Under the rear of a refrigerator, a base must carry the compressor between two rails. The rails' underside is the datum, 52 mm above the floor. Widths are from the cabinet's middle, depths from its front.

- Rails: 30 mm wide, centred 284 mm left and right, with M5 threads at 380 and 460 mm depth.
- Compressor: 7.2 kg on four rubber mounts with M5 screws from above, in a 170 x 70 mm pattern centred 20 mm right, 425 mm deep.
- Drip tray: about 1.1 kg full, standing on top. A foot, 80 x 20 mm and 3 mm deep, locates it, centred 185 mm left and 412 mm deep. It lifts out to the rear.
- Junction box: two 3.5 mm tapping screws, 177 and 253 mm right, 420 mm deep.
- Levelling feet with 17 mm nuts stand under the rails at 500 mm depth. The cabinet is 600 mm wide.

Expect drips and warm air. 1,000 a year.

The compressor hangs near the middle of a 568 mm span, so stiffness comes first. A flat strip of 120 x 2 mm would sag about 16 mm under its 71 N. Folding a 14 mm flange down along both long edges raises the section's second moment from 80 to about 2,600 mm⁴, and the sag drops to 0.5 mm. The stress is then about 50 MPa.

The plate is 598 mm long, so it lies under the full width of both rails. It runs from 360 to 480 mm deep, which takes in all the mounts and leaves the levelling nuts free.

The mount holes take self-clinching M5 nuts, so the compressor can be screwed down from above. A slot of 81 x 21 mm receives the tray's foot. The junction box's screws cut their thread in the 2 mm sheet.

Galvanised DX51D resists drips without a further coat. Laser cutting and two folds finish it.

The part in FreeCAD (millimetres):

```python
"""Compressor plate. Heights are from the floor: the rails' underside, on which its top face bears, is at z = 52."""

import FreeCAD as App
import Part
from FreeCAD import Vector

WIDTH = 600
Z_BASE = 92
X_OUT = WIDTH / 2
RAIL_H = 40
X_PIVOT = 284
Z_BAY = Z_BASE - RAIL_H
BAY_Y, BAY_T = (360, 480), 2
COMPRESSOR = Vector(20, 425, Z_BAY + 12)
MOUNT_PITCH = (170, 70)
TRAY = Vector(-185, 462, Z_BAY)
TRAY_FOOT, TRAY_FOOT_Y = (80, 20, 3), 50  # drops into a slot of the compressor plate
UNITS = {"Junction box": ((215, 420, Z_BAY), (64, 90, 45))}
PILOT = 2.8
SIDES = (-1, 1)
BAY_SCREWS = [(s * X_PIVOT, y, Z_BAY) for s in SIDES for y in (BAY_Y[0] + 20, BAY_Y[1] - 20)]
MOUNTS = [(COMPRESSOR.x + s * MOUNT_PITCH[0] / 2, COMPRESSOR.y + t * MOUNT_PITCH[1] / 2, Z_BAY) for s in SIDES for t in SIDES]
UNIT_SCREWS = [(x + s * (size[0] / 2 + 6), y, z) for (x, y, z), size in UNITS.values() for s in SIDES]


def holes(points, d, reach=5):
    """Round holes that reach so far to both sides of each point."""
    return [Part.makeCylinder(d / 2, 2 * reach, Vector(x, y, z - reach)) for x, y, z in points]


def block(x, y, z, r):
    """A block from -x to x, with its two long top edges rounded."""
    box = Part.makeBox(2 * x, y[1] - y[0], z[1] - z[0], Vector(-x, y[0], z[0]))
    edges = [e for e in box.Edges
             if abs(e.CenterOfMass.z - z[1]) < 0.01 and abs(e.CenterOfMass.x) < 0.01]
    return box.makeFillet(r, edges)


def slot(centre, length, width, height):
    """A slot along x, of this overall length, upwards from its centre."""
    r = width / 2
    a = length / 2 - r
    outline = [
        Part.LineSegment(Vector(-a, -r, 0), Vector(a, -r, 0)),
        Part.Arc(Vector(a, -r, 0), Vector(a + r, 0, 0), Vector(a, r, 0)),
        Part.LineSegment(Vector(a, r, 0), Vector(-a, r, 0)),
        Part.Arc(Vector(-a, r, 0), Vector(-a - r, 0, 0), Vector(-a, -r, 0)),
    ]
    face = Part.Face(Part.Wire([g.toShape() for g in outline]))
    return face.extrude(Vector(0, 0, height)).translated(centre)


# The outer face of a U, with the metal inside
tip = Z_BAY - 14
outside = block(X_OUT - 1, BAY_Y, (tip, Z_BAY), 2 * BAY_T)
inside = block(X_OUT + 1, (BAY_Y[0] + BAY_T, BAY_Y[1] - BAY_T), (tip - 1, Z_BAY - BAY_T), BAY_T)
plate = outside.cut(inside)

cutters = holes(BAY_SCREWS, 5.5) + holes(MOUNTS, 6.4) + holes(UNIT_SCREWS, PILOT)
cutters.append(slot(Vector(TRAY.x, TRAY.y - TRAY_FOOT_Y, Z_BAY - BAY_T - 1),
                    TRAY_FOOT[0] + 1, TRAY_FOOT[1] + 1, BAY_T + 2))

result = plate.cut(cutters).removeSplitter()
Part.show(result)
```
